A thin aluminium wafer blade has a vacuum channel milled in its underside, which must be closed airtight. Positions are along the blade from its root's centre, toward the tip.

1. The channel is 3 mm wide and 1.3 mm deep, with its round ends centred at 1.5 and 208 mm. At least 0.8 mm of depth must stay open.
2. The underside is also the blade's seat at the root, so nothing may stand proud of it. The blade can be recessed round the channel.
3. At 1.5 mm the air is drawn out downward, through a port sealed by an O-ring of 4 mm inside and 6 mm outside.
4. A cable slot 4 mm wide, open to the rear, ends in a half round centred at −5.5 mm. It must stay open.
5. Vacuum is −80 kPa.
6. 150 a year, never removed.

The depth budget is 1.3 − 0.8 = 0.5 mm for closure and adhesive together. I take 0.38 mm sheet and 0.1 mm of epoxy, which leaves 0.82 mm of channel. The sheet can be this thin because it spans only 3 mm: at −80 kPa the bending stress is about 0.08 × 3² / (2 × 0.38²) = 2.5 MPa.

Aluminium 5052 expands like the blade, so heat does not work the long bond. The laser cuts it flat, with no tooling.

The strip is 10 mm wide, which gives 3.5 mm of bond on each side of the channel. It runs from −9 to 212 mm, 2.5 mm past the channel's far end. A 2.5 mm hole at the port lies inside the O-ring, which seals on the strip itself. The rear end is notched 4 mm wide for the cable, and 2 mm of metal remains between notch and O-ring.

CAD program (CadQuery, mm):

```python
"""Channel strip."""

import cadquery as cq

FOIL_T = 0.38
HAND_R = 32
LEAD_SLOT = 4
STRIP_W = 10
STRIP_X = (-9, 212)
VACUUM_X = 1.5
LEAD_X = -5.5

strip = (
    cq.Workplane("XY")
    .moveTo(sum(STRIP_X) / 2, 0)
    .rect(STRIP_X[1] - STRIP_X[0], STRIP_W)
    .extrude(FOIL_T)
    .edges("|Z")
    .fillet(3.5)
)

strip = (
    strip.faces(">Z")
    .workplane(origin=(0, 0, 0))
    .pushPoints([(VACUUM_X, 0)])
    .hole(2.5)
)

# Open to the rear, so that the blade comes off without the cable being parted.
lead_slot = (
    cq.Workplane("XY")
    .pushPoints([(-HAND_R, 0)])
    .slot2D(2 * (LEAD_X + HAND_R) + LEAD_SLOT, LEAD_SLOT)
    .extrude(FOIL_T)
)

result = strip.cut(lead_slot)
```
